- Part of the end stop of a manipulator's elbow: it carries a steel dog that runs against rubber dampers, and passes the blow to the turning hub.
- Datum: the elbow's axis; the dog points along 90°.
- Above: a cap, 160 outside, with six 6.6 holes on a 141 circle from 0° and three 8 mm pin holes on it at 30°, 150° and 270°. M6 threads and pin holes in the hub lie behind them.
- Inside: a fixed shaft of 110.
- Below: the dog, 26 wide and 25 thick, begins at radius 60 and is struck at radius 125. Nothing else may stand out below, as little room is left.
- A brake caliper is passed at radius 112.
- Blow: up to 10.3 kN, either way.
- 60 a year.

The dog needs a seat longer than the ring's own width. So the ring, 160 outside, has a tongue 44 wide that reaches out to 96. That gives the dog 36 mm of length to be welded along, with a 9 mm ledge on each side for the fillet. The tongue's rounded corners stay 15 inside the caliper.

Where the tongue leaves the ring, 10.3 kN × 48 mm over 20 × 44²/6 mm³ gives 77 MPa, without counting the dog's own stiffness. That settles 20 mm of S355, cut by laser. The bore of 114 clears the shaft by 2 all round.

Six countersunk M6 holes keep the underside flush, and the dog lies midway between two of them. Screws alone would slip under the blow, so three 8 mm pins carry it. Their holes are reamed together with cap and hub after the dog is welded on.

CAD program (FreeCAD, mm):

```python
"""Stop ring. Is screwed and pinned under the cap; its tongue carries the dog."""

import math
import FreeCAD as App
import Part
from FreeCAD import Vector

CLEAR = {4: 4.5, 5: 5.5, 6: 6.6, 8: 9, 10: 11, 12: 13.5, 16: 17.5}
JOURNAL_D = 110
STOP_RING_T = 20
STOP_TONGUE = (44, 96)
STOP_PIN = (8, 45)
ELBOW_HUB_D = 160
ELBOW_CAP_CIRCLE = 141


def sin(angle):
    return math.sin(math.radians(angle))


def cos(angle):
    return math.cos(math.radians(angle))


def ring(circle, count, start=0):
    return [(circle / 2 * cos(start + k * 360 / count), circle / 2 * sin(start + k * 360 / count)) for k in range(count)]


def countersunk(x, y, d, below=0):
    """Clearance hole and countersink for ISO 10642."""
    top = 1.12 * d + below
    depth = top - CLEAR[d] / 2
    hole = Part.makeCylinder(CLEAR[d] / 2, STOP_RING_T - depth, Vector(x, y, 0))
    sink = Part.makeCone(CLEAR[d] / 2, top, depth, Vector(x, y, STOP_RING_T - depth))
    return hole.fuse(sink)


STOP_PINS = ring(ELBOW_CAP_CIRCLE, 3, 30)  # as the cap and the stop ring lie, upside down

width, reach = STOP_TONGUE
tongue = Part.makeBox(width, reach, STOP_RING_T, Vector(-width / 2, 0, 0))
corners = [
    e for e in tongue.Edges
    if abs(e.CenterOfMass.y - reach) < 1e-3 and abs(e.CenterOfMass.z - STOP_RING_T / 2) < 1e-3
]
tongue = tongue.makeFillet(8, corners)

part = Part.makeCylinder(ELBOW_HUB_D / 2, STOP_RING_T).fuse(tongue).removeSplitter()
part = part.cut(Part.makeCylinder(JOURNAL_D / 2 + 2, STOP_RING_T))
for x, y in ring(ELBOW_CAP_CIRCLE, 6):
    part = part.cut(countersunk(x, y, 6, 0.2))
for x, y in STOP_PINS:
    part = part.cut(Part.makeCylinder(STOP_PIN[0] / 2, STOP_RING_T, Vector(x, y, 0)))

result = part.removeSplitter()
Part.show(result)
```
